This part keeps an NS 29/32 cone down in its socket. Datum: joint axis +Z, zero at the socket's mouth. It goes on sideways, opening toward +X, over a 26 mm tube, and bears on a 31 mm shoulder that slopes 15 degrees and meets the tube at +4.2 mm.

It must reach past a 36.5 mm lip and latch in another collar's two slots, 9.8 mm wide at +Y and 8.8 at -Y. Each runs from 18.3 mm off axis to one catch, its nose at 22.3 mm, hooked 15 degrees, R0.25. On a 7 mm lip they lie at -11.1 (+Y) and -10.4 mm. Lips run 5 to 10 mm, plus 3 mm for opening.

Pull is 50 N, perhaps all on one catch. Fingers close it with 35 N a side and free it with 15 N, pressing toward the glass. 90 °C, water, ethanol. 20,000 a year.

The part is a spring in two places, at the ring and at the latch, so I mould it in acetal. The 27 mm bore clears the tube, and a 23.3 mm throat makes the ring spread 2.7 mm to snap on. Three pads bear on the shoulder; relief of 0.5 mm between them lets the ring flex and clamp.

Two arms, 9.5 and 8.5 mm wide, start 19.8 mm off the axis, 1.55 mm outside the lip. The catches stand 0.7 mm apart, so a 1.4 mm pitch makes them click in turn. At 23.8 mm long, the arms still hold on a 10 mm lip with the clip open. A 5 degree splay presses them outward on the catches by about 1 mm, and the teeth are hooked to match.

Pressing an arm in stretches its toothed face, so each gap is rounded R0.25. The teeth run straight across, so two forked mould slides can draw out sideways.

CAD program (build123d, mm):

```python
"""Cone collar. Here z = 0 is the inner face of the tabs, 2.8 mm above the socket's mouth."""

from math import radians, sqrt, tan
from build123d import *

SPAN = 68.5
TAB_T = 3.5
TAB_FROM = 26
TAB_TIP_W = 11
TAB_R = 5
WING_W = 20
RING_W = 6.7
JOG_L = 5
FLANK_T = 2.5
WEB_T = 2.8
LEAD_IN = 30  # degrees
RELIEF = 0.5  # between the three pads that bear on the glass
RELIEF_RIM = 1.2
RELIEF_RAMP = 30  # degrees
BACK_PAD_W = 6
JAW_PAD_L = 1  # back from the throat
CORNER_R = 1
ROOT_R = 2  # in the crease where a wing leaves the ring
EDGE_R = 0.5
BLEND_R = 4
PARTING = 2.3
DRAFT = 1
CONE_RING_D = 33.6
CONE_BORE = 27
CONE_MOUTH = 23
CONE_BOW = 1.2
CONE_FLANK_FROM = 14
ARM_AT = 19.8
ARM_L = 23.8
ARM_T = 3  # over the teeth
FAR_ARM_W = 9.5
NEAR_ARM_W = 8.5  # narrower, so that the collars join only with their mouths in line
ARM_DRAFT = 0.5
SPLAY = 5  # degrees, as moulded and as drawn; once fitted, the catches hold the tips 1 further in
TIP_CHAMFER = 0.5
ARM_ROOT_R = 0.3
TEETH = 15
PITCH = 1.4
CREST = 0.2
GAP_DEPTH = 1.2  # to where the flanks would meet
TOOTH_R = 0.25  # in each gap, and on the nose of each catch
HOOK = 15  # degrees of undercut, so that a pull draws the teeth into the catches
RIB_T = 1.6
RIB_FROM = 18
RIB_TO = 24.5
RIB_IN_L = 5.5
RIB_OUT_L = 4  # it ends on a tooth, not in a gap


def slope(angle):
    return tan(radians(angle))


def arm_point(down, out=0):
    """(y, z) on an arm: so far down from its root, and so far out from its inner face."""
    return ARM_AT + down * slope(SPLAY) + out, -down


OVERHANG = GAP_DEPTH / (1 / slope(HOOK) + slope(SPLAY))


def drafted(sketch, height, angle=DRAFT):
    """A prism on a level sketch that narrows away from it."""
    plane = Plane(sketch.center(), z_dir=(0, 0, height))
    with BuildPart() as prism:
        extrude(sketch, abs(height), dir=plane.z_dir)
        draft(prism.faces().filter_by(lambda f: abs(f.normal_at().Z) < 0.5), plane, angle)
    return prism.part


def profile(corners, plane):
    """A polygon from its corners (u, v) or (u, v, radius)."""
    with BuildSketch(plane) as sketch:
        Polygon(*[corner[:2] for corner in corners], align=None)
        for u, v, radius in (corner for corner in corners if len(corner) == 3):
            fillet(sketch.vertices().sort_by_distance((u, v))[0], radius)
    return sketch.sketch


def bar(corners, width, angle):
    """A (y, z) profile, so wide at z = 0; it narrows upward by a positive angle, downward by a negative one."""
    with BuildPart() as part:
        extrude(profile(corners, Plane.YZ), width / 2, both=True)
        draft(part.faces().filter_by(Plane.YZ), Plane.XY, angle)
    return part.part


def collar(ring_d, bore, mouth, bow, flank_from):
    """An open ring with two wings: axis Z, seat toward -Z, wings along Y, mouth toward +X."""
    with BuildSketch() as wings:
        side = [(TAB_TIP_W / 2, -SPAN / 2), (WING_W / 2, -TAB_FROM), (WING_W / 2, TAB_FROM), (TAB_TIP_W / 2, SPAN / 2)]
        Polygon(*side, *[(-x, -y) for x, y in side], align=None)
        fillet(wings.vertices(), TAB_R)

    with BuildSketch(Plane.XY.offset(PARTING)) as outline:
        Circle(ring_d / 2)
        split(bisect_by=Plane.YZ, keep=Keep.BOTTOM)
        add(wings.sketch)
        Circle(bore / 2, mode=Mode.SUBTRACT)
        # Mouth that snaps over the glass
        throat, flare = sqrt(bore**2 - mouth**2) / 2, mouth / 2 + WING_W * slope(LEAD_IN)
        Polygon((throat, -mouth / 2), (throat + WING_W, -flare), (throat + WING_W, flare), (throat, mouth / 2), align=None, mode=Mode.SUBTRACT)
        fillet([v for v in outline.vertices() if abs(v.Y) < ring_d / 2 and v.X > 0], CORNER_R)
        fillet([v for v in outline.vertices() if abs(v.Y) < ring_d / 2 and v.X < 0], ROOT_R)

    with BuildSketch(Plane.XY.offset(WEB_T)) as pockets:
        offset(wings.sketch, -FLANK_T)
        Circle(bore / 2 + WEB_T, mode=Mode.SUBTRACT)
        fillet([v for v in pockets.vertices() if abs(v.Y) < ring_d / 2], CORNER_R)

    with BuildSketch(Plane.XY.offset(bow + RELIEF)) as reliefs:
        Circle(ring_d / 2 - RELIEF_RIM)
        Rectangle(ring_d, BACK_PAD_W, mode=Mode.SUBTRACT)
        split(bisect_by=Plane.YZ.offset(throat - JAW_PAD_L), keep=Keep.BOTTOM)

    with BuildPart() as part:
        add([drafted(outline.sketch, RING_W), drafted(outline.sketch, -TAB_T)])

        # Side view: offset middle, sloping flanks, slightly tapered tabs
        with BuildSketch(Plane.YZ) as view:
            tab = flank_from + JOG_L
            side = [(flank_from, bow), (tab, 0), (SPAN, (SPAN - tab) * slope(DRAFT)), (SPAN, TAB_T), (TAB_FROM, TAB_T), (flank_from, bow + RING_W)]
            Polygon(*side, *[(-y, z) for y, z in reversed(side)], align=None)
            fillet([v for v in view.vertices() if abs(v.X) < SPAN], BLEND_R)
        extrude(amount=SPAN, both=True, mode=Mode.INTERSECT)
        rims = [e for f in part.faces() if abs(f.normal_at().Z) > 0.5 for e in f.edges()]
        fillet([e for e in rims if rims.count(e) == 1], EDGE_R)

        # The seat is relieved between three pads, at the back and on the jaws, so that the ring is the spring that keeps the cone seated
        add([drafted(relief, -RING_W, -RELIEF_RAMP) for relief in reliefs.sketch.faces()], mode=Mode.SUBTRACT)

        # The wings are cored out between their flanks
        add([drafted(pocket, RING_W, -DRAFT) for pocket in pockets.sketch.faces()], mode=Mode.SUBTRACT)
        floors = part.faces().filter_by(Plane.XY).filter_by_position(Axis.Z, WEB_T - 0.1, WEB_T + 0.1)
        fillet(floors.edges(), EDGE_R)
    return part.part


# A broad tooth at the tip; the others have a ramp toward the tip, a hooked face toward the root and a round gap
arm = [arm_point(-1, ARM_T), arm_point(-1), arm_point(ARM_L), arm_point(ARM_L, ARM_T)]
for k in range(1, TEETH + 1):
    down = ARM_L - k * PITCH
    arm += [arm_point(down - OVERHANG, ARM_T), (*arm_point(down, ARM_T - GAP_DEPTH), TOOTH_R), arm_point(down - OVERHANG - PITCH + CREST, ARM_T)]
rib = [(RIB_FROM, 1), arm_point(RIB_IN_L), arm_point(RIB_OUT_L, ARM_T), (RIB_TO, 1)]

with BuildPart() as part:
    add(collar(CONE_RING_D, CONE_BORE, CONE_MOUTH, CONE_BOW, CONE_FLANK_FROM))
    for turn, width in ((0, FAR_ARM_W), (180, NEAR_ARM_W)):
        add(bar(arm, width, -ARM_DRAFT), rotation=(0, 0, turn))
        fillet(part.edges(Select.NEW), ARM_ROOT_R)
        add(bar(rib, RIB_T, -DRAFT), rotation=(0, 0, turn))
    chamfer(part.edges().group_by(Axis.Z)[0], TIP_CHAMFER)

result = part.part
```
